- Guides one end of a drone's drop-in battery and bears half its weight. 40,000 a year.
- Datum: middle of the frame beam's upright face; x across, y up, z toward the battery.
- Beam: a channel, open toward the battery. At its face are only its flanges' edges, y = ±35 to ±42, and four bosses 9.6 mm across, with M5 threads at x ±34, y ±29.
- Battery: end face at z = 19, underside at y = -159. Two ribs on it, at x ±20 to 23, reach z = 14.4. Two outer ribs, 98 mm apart inside, reach z = 11 and locate it sideways. Rubber bumpers on its lower corners, 82 mm apart, stand out 3 mm from its end face and its underside.
- Latch: a spring leaf 24 mm wide lies on z = 14, held by 2.9 mm tapping screws at x = 0, y = -8 and 6. Above y = 16 it must bend back 6 mm.
- Two rubber pads, 21 x 13 mm, lie on top at y = 62, x ±26, centred on z = -2.
- Load: 350 N down at full thrust. The battery is lowered by hand, often askew.
- Outdoors, 0 to 40 °C.

The battery slides on this part and rests on it, so it is moulded in glass-filled nylon, which is stiff and wears well.

The plate is 14 mm thick, which leaves 0.4 mm to the inner ribs. It is 96 mm wide, about 1 mm clear of each outer rib. Over the top 18 mm its face slopes back by 8 mm to catch a battery that comes down askew.

A ledge 74 mm wide stands 30 mm out from the beam, so it reaches 11 mm under the battery. With 350 N there, bending at its root is about 3 MPa. The root has an R1.2 fillet.

A slot 26 mm wide, open upward from y = 16, lets the leaf spring back. The horns beside it reach back over the beam's top and carry the pads.

Solid, the plate would sink and warp, so it is cored from both faces to skins of about 2.5 mm. The M5 heads sit in pockets with 4 mm floors, clear of the battery.

The part in CadQuery (millimetres):

```python
"""Battery guide. Its back is z = 0, y points up from the middle of the beam's face."""

import cadquery as cq


def corners(x, y):
    return [(x, y), (-x, y), (-x, -y), (x, -y)]


def about_y(points):
    """Half an outline, completed by its mirror image in the y axis."""
    return [*points, *[(-x, y) for x, y in reversed(points) if x]]


ARM_Z = 710  # height of the beam's middle above the ground
CLEARANCE = {3: 3.4, 4: 4.5, 5: 5.5, 6: 6.6, 8: 9, 10: 11}  # ISO 273 medium
ROOT_R = 1.2  # inside corners of the mouldings, about half a wall
GUIDE_SCREWS = corners(34, 29)
GUIDE_T = 14
PACK_Z = (551, 790)


def outline(points, r):
    """A polygon, its corners rounded."""
    return cq.Sketch().polygon([*points, points[0]]).vertices().fillet(r)


def oblong(x0, x1, y0, y1, r):
    return outline([(x0, y0), (x1, y0), (x1, y1), (x0, y1)], r)


def drafted(sketch, z, height, draft):
    """A sketch drawn up (or down) from a level, narrowing by its draft."""
    return cq.Workplane("XY", origin=(0, 0, z)).placeSketch(sketch).extrude(height, taper=draft)


def pocket(sketch, z, depth, draft):
    """A drafted room, its floor rounded into its walls."""
    room = drafted(sketch, z, depth, draft)
    return room.faces(">Z" if depth > 0 else "<Z").edges().fillet(ROOT_R).solids().val()


def group(solids):
    return cq.Workplane("XY").add(list(solids))


def both(solids):
    """Solids on the right, with their mirror images on the left."""
    return group([*solids, *[solid.mirror("YZ") for solid in solids]])


LATCH_SCREWS = (-8, 6)
LATCH_ROOT = 16
GUIDE_TOP = 62
GUIDE_RAMP = 8

ledge = PACK_Z[0] - ARM_Z
plan = about_y([(38, ledge - 12), (40, -50), (48, -44), (48, 43), (39, GUIDE_TOP), (13, GUIDE_TOP), (13, LATCH_ROOT)])
guide = drafted(outline(plan, 2), 0, GUIDE_T, 1)

tab = outline([(13, 44), (47.5, 44), (39, GUIDE_TOP), (13, GUIDE_TOP)], 2)
guide = guide.union(both([drafted(tab, 0, -10, 1).solids().val()]))

# leads the pack in
ramp = (
    cq.Workplane("YZ", origin=(-50, 0, 0))
    .polyline([(44, GUIDE_T), (GUIDE_TOP, GUIDE_T - GUIDE_RAMP), (GUIDE_TOP, GUIDE_T)])
    .close()
    .extrude(100)
)
guide = guide.cut(ramp)
guide = guide.cut(both([
    pocket(outline([(15.6, 46.2), (44, 46.2), (x, y), (15.6, y)], 2), -10, depth, 1)
    for x, y, depth in ((37.6, 59.4, 14.6), (40.6, 52.5, 17.8))
]))

# the ledge bears the pack
guide = guide.union(cq.Workplane("XY").moveTo(0, ledge - 5.39).rect(74, 11.22).extrude(30, taper=0.6))
guide = guide.edges(cq.selectors.NearestToPointSelector((0, ledge, GUIDE_T))).fillet(ROOT_R)
guide = guide.cut(group(
    pocket(oblong(x - 10.7, x + 10.7, ledge - 8.2, ledge - wall, 2), 0, depth, 1)
    for x in (-24, 0, 24)
    for wall, depth in ((2.6, 27), (0.2, 11.5))
))

guide = guide.cut(group(
    pocket(oblong(x - 10.7, x + 10.7, y, y + 24, 2), GUIDE_T, 2.5 - GUIDE_T, 1)
    for x in (-24, 0, 24)
    for y in (-157, -130.5, -104, -77.5)
))

side_backs = [(3.6, 45, -13, 13), (16, 25, 16, 43.6), (27, 45, -20, -12), (28, 45, 12, 20)]
middle_backs = [(-24, 24, -49, -16), (-8, 8, -20, -11.5), (-8, 8, -4.5, 2.5), (-8, 8, 9.5, 13)]
backs = both([pocket(oblong(*back, 1.7), 0, GUIDE_T - 2.5, 1) for back in side_backs])
backs = backs.add([pocket(oblong(*back, 1.7), 0, GUIDE_T - 2.5, 1) for back in middle_backs])
guide = guide.cut(backs)

fronts = [(28, 45, 37.5, 43.6), (27, 45, -43.5, -37.5), (27, 37.5, -51, -46)]
guide = guide.cut(both([pocket(oblong(*front, 2), GUIDE_T, 2.5 - GUIDE_T, 1) for front in fronts]))
screw_fronts = [(27, 45, 22.5, 35), (27, 45, -35, -22.5)]
guide = guide.cut(both([pocket(oblong(*front, 2), GUIDE_T, 4 - GUIDE_T, 1) for front in screw_fronts]))

guide = guide.cut(cq.Workplane("XY").pushPoints(GUIDE_SCREWS).circle(CLEARANCE[5] / 2).extrude(4))
guide = guide.cut(cq.Workplane("XY").pushPoints([(0, y) for y in LATCH_SCREWS]).circle(2.3 / 2).extrude(GUIDE_T))

result = guide
```
